This is the lower housing of a toy robot's upright geared motor. Heights count from its nose face, on the output axis. The output hub's journal is 8.8 mm long, 9.0 mm thick at its inner end and 8.7 at the nose, under an 11 mm shoulder. A bracket snaps on from below with two 6.1 mm pegs, 10 mm either side of the axis, whose barbs catch at 9.1 mm. The gearbox, 26 mm round, rests at 19.5 on four feet, 11.3 to 13 mm either side of the axis and 5 to 11 before and behind it. A cap closes the top, from 45 mm at the sides and 51 at front and back, with two 2.2 mm screws from behind at 41 and 47. Pins 6.1 mm thick plug into both sides at height 15, 10 mm before and behind the axis, and catch 4.1 mm in; their 7 mm collars sink in 0.7. The space between neighbouring beams is 30.2 mm. Side load at the hub is 20 N, torque 0.15 N m. 40,000 a year.

One ABS moulding can be housing, bearing and snap sockets together. The hub runs in the nose itself: a bore 9 mm long with 0.2 mm clearance and the journal's own taper, which also serves as draft. At 20 N the pressure is about 20 / (9 x 9) = 0.25 MPa, so no separate bearing is needed.

Bosses 9 mm tall stand round the peg holes, and the barbs catch on their ends. The four inner corners are thickened to 4 mm up to 19.5 mm. The side pins snap behind them, and their tops carry the gearbox.

The case is 29.8 mm wide, 0.4 less than the space, and 38 deep. Its walls are 1.8 mm at the nose and thin to about 1.35 at the seam, because the long core needs draft to let go. Slides form the outer sides with their holes, which keeps those faces square to the beams. The screw heads are countersunk.

The part in FreeCAD (millimetres):

```python
"""Motor case."""

import FreeCAD as App
import Part
from FreeCAD import Vector
from math import hypot, radians, tan

GRID = 10
BORE = 6.1
CBORE_D, CBORE_DEEP = 7.2, 0.85
DRAFT = 0.6
LEAD_IN = 0.4
PEG_BOSS_D = 8.4
MOTOR_W, MOTOR_DEEP, MOTOR_L = 29.8, 38, 75
PANEL_W, PANEL_STEP, PANEL_RAMP = 15.4, 0.7, 10.5
SEAM_Z, SEAM_DROP = 51, 6
MOTOR_WALL, MOTOR_PAD = 1.8, 4
CASE_HOLES = (15,)
HUB_D, HUB_L, HUB_SHOULDER, RUN_PLAY = 9, 9, 11, 0.2
RING_Z = 19.5
CAP_SCREW_ZS = (41, 47)
SCREW_CLEAR = 2.5
SINK_D = 4.4


def polygon(points):
    """A closed wire through the points."""
    return Part.makePolygon(points + points[:1])


def turned(*profile):
    """A solid of revolution about z through the points (r, z)."""
    face = Part.Face(polygon([Vector(r, 0, z) for r, z in profile]))
    return face.revolve(Vector(0, 0, 0), Vector(0, 0, 1), 360)


def tapered(x0, x1, y0, y1, root, tip, draft=DRAFT):
    """A block that narrows by its draft from z = root to z = tip."""
    x0, x1 = sorted((x0, x1))
    y0, y1 = sorted((y0, y1))
    d = (tip - root) * tan(radians(draft))
    # a wedge narrows along y, so it is made lying down and then stood up
    block = Part.makeWedge(x0, root, -y1, -y1 + d, x0 + d, x1, tip, -y0, -y0 - d, x1 - d)
    return block.rotated(Vector(0, 0, 0), Vector(1, 0, 0), 90)


def post(d, root, tip, draft=1):
    """A round post that narrows by its draft from z = root to z = tip."""
    return turned((0, root), (d / 2, root), (d / 2 - abs(tip - root) * tan(radians(draft)), tip), (0, tip))


ROOM_SLOPE = tan(radians(0.52))


def motor_section(inset=0.0, z=0.0):
    """Flat sides, and a front and back that rise toward the middle."""
    side, flat, deep = MOTOR_W / 2 - inset, PANEL_W / 2 - 0.25 * inset, MOTOR_DEEP / 2 - inset
    corner = MOTOR_W / 2 - 0.63 * inset
    quarter = [(side, corner), (flat, deep - PANEL_STEP), (flat, deep)] if not inset else [(side, corner), (flat - 1.6, deep)]
    half = quarter + [(-x, y) for x, y in reversed(quarter)]
    return polygon([Vector(x, y, z) for x, y in half + [(-x, -y) for x, y in half]])


def case_inset(z):
    """The wall of the case at height z: it thins toward the seam by its draft."""
    return MOTOR_WALL - (z - MOTOR_WALL) * ROOM_SLOPE


def between_ramps(inset=0.0):
    """The space between the sloped front and back of the nose."""
    foot = MOTOR_W / 2 + PANEL_STEP
    lean = (MOTOR_DEEP / 2 - foot) / PANEL_RAMP
    foot -= inset * hypot(1, lean)
    bottom, top = -GRID, MOTOR_L + GRID
    low, high = foot + bottom * lean, foot + top * lean
    profile = [(-low, bottom), (low, bottom), (high, top), (-high, top)]
    face = Part.Face(polygon([Vector(-MOTOR_W, y, z) for y, z in profile]))
    return face.extrude(Vector(2 * MOTOR_W, 0, 0))


def motor_body():
    """The motor's outside, case and cap together."""
    body = Part.Face(motor_section()).extrude(Vector(0, 0, MOTOR_L))
    # the raised panel flares out to the corners of the nose
    flare = [(PANEL_STEP - MOTOR_W / 2, 0), (MOTOR_W / 2 - PANEL_STEP, 0), (PANEL_W / 2, PANEL_RAMP), (-PANEL_W / 2, PANEL_RAMP)]
    panel = Part.Face(polygon([Vector(x, -MOTOR_DEEP / 2, z) for x, z in flare])).extrude(Vector(0, MOTOR_DEEP, 0))
    return body.fuse(panel).removeSplitter().common(between_ramps())


def below_seam():
    gable = [(MOTOR_W, -GRID), (MOTOR_W, SEAM_Z - SEAM_DROP), (MOTOR_W / 2, SEAM_Z - SEAM_DROP), (PANEL_W / 2, SEAM_Z)]
    gable += [(-x, z) for x, z in reversed(gable)]
    face = Part.Face(polygon([Vector(x, -MOTOR_DEEP, z) for x, z in gable]))
    return face.extrude(Vector(0, 2 * MOTOR_DEEP, 0))


def side_pads(root, tip):
    """The thick corners that the side pins snap behind."""
    face = MOTOR_W / 2 - MOTOR_PAD
    return [tapered(sx * face, sx * MOTOR_W, sy * (GRID - 4.6), sy * MOTOR_DEEP, root, tip) for sx in (-1, 1) for sy in (-1, 1)]


def side_holes(heights):
    """Each with z pointing into the motor, from 0.1 outside its side face."""
    return [
        App.Placement(Vector(sx * 1.5 * GRID, sy * GRID, z), App.Rotation(Vector(0, 0, 1), Vector(-sx, 0, 0)))
        for sx in (-1, 1) for sy in (-1, 1) for z in heights
    ]


def short_hole():
    """Takes a side pin and half its collar."""
    return turned((0, 0), (CBORE_D / 2, 0), (CBORE_D / 2, CBORE_DEEP + 0.1), (BORE / 2, CBORE_DEEP + 0.1), (BORE / 2, GRID / 2), (0, GRID / 2))


def screw_hole():
    """A countersunk hole through the wall, with a 90 degree sink."""
    sink = (SINK_D - SCREW_CLEAR) / 2
    return turned((0, 0), (SINK_D / 2, 0), (SCREW_CLEAR / 2, sink), (SCREW_CLEAR / 2, MOTOR_WALL), (0, MOTOR_WALL))


# each with z pointing into the motor
CAP_SCREWS = [App.Placement(Vector(0, MOTOR_DEEP / 2, z), App.Rotation(Vector(0, 0, 1), Vector(0, -1, 0))) for z in CAP_SCREW_ZS]


def case_room():
    """The inside of the case, less its pads and the hub's bearing."""
    room = Part.makeLoft([motor_section(case_inset(z), z) for z in (MOTOR_WALL, SEAM_Z)], True, True)
    room = room.common(between_ramps(MOTOR_WALL))
    for pad in side_pads(0, RING_Z):
        room = room.cut(pad)
    room = room.cut(post(HUB_SHOULDER + 1.6, 0, HUB_L))
    for x in (-GRID, GRID):
        room = room.cut(post(PEG_BOSS_D, 0, HUB_L).translated(Vector(x, 0, 0)))
    return room


case = motor_body().common(below_seam())
case = case.cut(case_room())
case = case.cut(post(HUB_D + RUN_PLAY, HUB_L, 0))
for x in (-GRID, GRID):
    peg_hole = turned((0, 0), (BORE / 2 + LEAD_IN, 0), (BORE / 2 + 0.07, 2 * LEAD_IN), (BORE / 2 - 0.01, HUB_L), (0, HUB_L))
    case = case.cut(peg_hole.translated(Vector(x, 0, 0)))
for place in side_holes(CASE_HOLES):
    case = case.cut(short_hole().transformed(place.toMatrix()))
for place in CAP_SCREWS:
    case = case.cut(screw_hole().transformed(place.toMatrix()))

result = case.removeSplitter()
Part.show(result)
```
